- Two of these hold the tops of a pair of batteries in a combat robot, one ahead and one behind.
- Datum: middle of the pair, at the level of the battery tops.
- The battery faces are 76 mm from the datum. Foam strips, 146 mm long and 12 mm high, fill a 4 mm gap between them and the bar. Their middle is 7 mm below the battery tops.
- Thin side cheeks stand 189 mm apart and end 95 mm from the datum. Each has an M6 screw hole, level with the middle of the foam, 86 mm from the datum.
- A hold-down plate lies 7 mm above the battery tops. It is screwed to the front bar with two M6 screws, 35 mm either side of the middle.
- Load: the batteries weigh 12.4 kg. A ram stops the robot at 185 m/s2, and this bar takes half.
- The bars should be interchangeable.
- Two a year.

Half of 12.4 kg at 185 m/s2 is 1.15 kN, spread along the 146 mm of foam in the middle of a 189 mm bar held at both ends. The moment is 1,150 x (189 / 4 - 146 / 8) = 33 N m. A 12 mm thick, 20 mm high bar has 480 mm3 that way, so it sees 69 MPa. Plain 6061-T6 flat bar, which yields at about 240 MPa, is enough, sawn to 189 mm and drilled and tapped in a jig.

The bar's inner face is 80 mm from the datum, so its outer face comes at 92 mm, inside the ends of the cheeks.

The height runs from the foam's lower edge up to the hold-down plate, which makes 20 mm. The end threads are not at mid-height. They lie 6 mm above the underside, level with the middle of the foam. The batteries then push in line with the end screws and do not roll the bar.

Two M6 threads run down through the bar for the hold-down plate. They lie in the middle of its thickness, where bending stress is least. The rear bar has them too, so either bar fits either end.

The model, in FreeCAD:

```python
"""Battery bar. The origin is the middle of its underside, 86 mm from the brief's datum and 13 mm below the battery tops; y runs along the bar, z up."""

import FreeCAD as App
import Part
from FreeCAD import Vector

BATTERY_L = 181
PACKING_GAP = 4
BAR_W = 12
BAR_H = 20
BAR_PIVOT = 6
CLAMP_SCREW_Y = 35
CHEEK_Y = BATTERY_L / 2 + PACKING_GAP
THREAD_PITCH = {3: 0.5, 4: 0.7, 5: 0.8, 6: 1, 8: 1.25, 10: 1.5}
TAP_DRILL = {3: 2.5, 4: 3.3, 5: 4.2, 6: 5, 8: 6.8, 10: 8.5}
DRILL_POINT = 0.3
Y, Z = Vector(0, 1, 0), Vector(0, 0, 1)
SIDES = (-1, 1)


def tapped(at, along, m, depth, through=False):
    thread = Part.makeCylinder(m / 2, depth, at, along)
    if through:
        return thread
    d, run_out = TAP_DRILL[m], 2.5 * THREAD_PITCH[m]
    drilled = Part.makeCylinder(d / 2, run_out, at + along * depth, along)
    point = Part.makeCone(d / 2, 0, DRILL_POINT * d, at + along * (depth + run_out), along)
    return thread.multiFuse([drilled, point])


def cage_bar_holes(height, pivot, screw_y):
    holes = [tapped(Vector(0, s * CHEEK_Y, pivot), Y * -s, 6, 16) for s in SIDES]
    return holes + [tapped(Vector(0, s * screw_y, 0), Z, 6, height, through=True) for s in SIDES]


bar = Part.makeBox(BAR_W, 2 * CHEEK_Y, BAR_H, Vector(-BAR_W / 2, -CHEEK_Y, 0))
for hole in cage_bar_holes(BAR_H, BAR_PIVOT, CLAMP_SCREW_Y):
    bar = bar.cut(hole)

result = bar.removeSplitter()
Part.show(result)
```
